- Buoyancy block high in a pool robot's lid. With other floats it keeps the robot light enough under water to climb walls, and upright.
- Lift wanted: at least 1.1 N from each block.
- It stands on a flat ABS plate, which is its datum, beside a raised hood whose wall is 62 mm from the robot's middle.
- Other limits: screw bosses 100 mm from the middle; the lid's rear seam, 20 mm aft of the robot's centre at plate height; the curved lid skin, at least 65 mm above the plate.
- One each, left and right, with the same shape.
- Water to 2.5 m deep, chlorinated; the lid is lifted out daily.
- 60,000 a year.

Lift needs volume that never fills with water, so I use closed-cell foam. A hollow moulding would do it too, until its first leak.

The block is 34.5 mm wide, 74 mm long and 62 mm high, about 144 cm³ after draft and corners. At roughly 0.11 g/cm³ it weighs 16 g, which leaves 128 g, or 1.25 N, of lift. It uses the height under the lid because lift high up keeps the robot upright.

The foam is expanded in a shut mould, which leaves a closed skin on all faces; blocks cut from sheet would have open cells at the cuts. The sides lean by 1.5° so that it comes out, and the upright corners have an 8 mm radius.

The shape is symmetrical, so one mould serves left and right. The flat base is glued to the plate over its full area, far more than 1.25 N needs.

The model, in CadQuery:

```python
"""Lid float."""

import cadquery as cq

LID_FLOAT = (34.5, 74, 62)

w, h, length = LID_FLOAT

foam = (
    cq.Workplane("XY")
    .placeSketch(cq.Sketch().rect(w, h).vertices().fillet(8))
    .extrude(length, taper=1.5)
)

result = foam
```
